Two upright webs under an aircraft's battery floor hold its landing strut between them. Design the web. Datum: nose tip, y aft, z up, in mm.

It stands between two 4 mm frames with faces at y = 1004 and 1400. Each has a mortise 6.2 wide and 24.2 high at z = −138. The floor's underside is at z = −104, the belly's inside rises from about z = −175 at the front frame to −172 at the rear one. A 25 × 1.5 strap passes between floor and web at y = 1045.

M6 bolts of the strut's socket cross at (1203.9, −119.8) and (1196.4, −155.0). A metal doubler, 150 × 58, centred at (1200, −137), covers the inner face there and fits the bolts closely.

In a hard landing the lower bolt brings 1.9 kN to each web, and the more loaded end of the web carries about 440 N. Annual quantity: 80.

A bolt load of 1.9 kN would press on 6 mm of plywood with 53 MPa and crush it. The metal doubler takes the bolts, so the web only has to carry the load on to floor and frames. Laser-cut plywood, 6 mm thick, does that and glues to all of them.

I fill the height under the floor down to z = −168, which leaves about 7 mm to the belly at the front and 4 mm at the rear. The bolt holes are 6.6 mm, wider than the doubler's close fit, so the bolts don't bear on wood. The doubler's glued face passes the load over.

Tenons 24 mm high and 4 mm long fill the frames' mortises. Four 28 mm holes save mass, all outside the doubler. At the hole at y = 1095 the moment is 440 N × 91 mm = 40 N m, which gives 11 MPa. A notch 2.5 mm deep in the top edge lets the strap through. The flat piece serves either side.

The model, in CadQuery:

```python
"""Keel web, drawn flat: from the nose tip, x here runs aft (the brief's y) and y runs up (its z); z is the thickness."""

import math
import cadquery as cq

PLY = 4
THICK_PLY = 6
FRAME_Y = {"Hatch frame": 1002, "Front spar frame": 1402}
DECK_Z = -100
TENON = 24
KEEL_LOW = -168
KEEL_TENON_Z = -138
STRUT_TOP = (1206, -110)
STRUT_RAKE = 12
SOCKET_BOLTS = (10, 46)
BATTERY_Y = 1000
STRAP_W = 25
STRAP_T = 1.5
STRAP_Y = 45


def sin(a):
    return math.sin(math.radians(a))


def cos(a):
    return math.cos(math.radians(a))


def sheet(sketch, thickness):
    """Flat pieces lie on both sides of their middle plane, so that either hand can use them."""
    return sketch.extrude(thickness / 2, both=True)


def holes(d, spots):
    return cq.Workplane("XY").pushPoints(spots).circle(d / 2)


def slots(w, h, spots):
    return cq.Workplane("XY").pushPoints(spots).rect(w, h)


def web_outline(frames, low, high, tenon_z, tenon=TENON):
    front, rear = (FRAME_Y[name] for name in frames)
    middle = (front + rear) / 2
    board = sheet(slots(rear - front - PLY, high - low, [(middle, (low + high) / 2)]), THICK_PLY)
    tenons = sheet(slots(rear - front + PLY, tenon, [(middle, tenon_z)]), THICK_PLY)
    return board.union(tenons)


KEEL_BOLTS = [(STRUT_TOP[0] - s * sin(STRUT_RAKE), STRUT_TOP[1] - s * cos(STRUT_RAKE)) for s in SOCKET_BOLTS]

result = (
    web_outline(("Hatch frame", "Front spar frame"), KEEL_LOW, DECK_Z - PLY, KEEL_TENON_Z)
    .cut(sheet(holes(6.6, KEEL_BOLTS), THICK_PLY))
    .cut(sheet(holes(28, [(y, KEEL_TENON_Z) for y in (1045, 1095, 1305, 1355)]), THICK_PLY))
    .cut(sheet(slots(STRAP_W + 2, 2 * STRAP_T + 2, [(BATTERY_Y + STRAP_Y, DECK_Z - PLY)]), THICK_PLY))
)
```
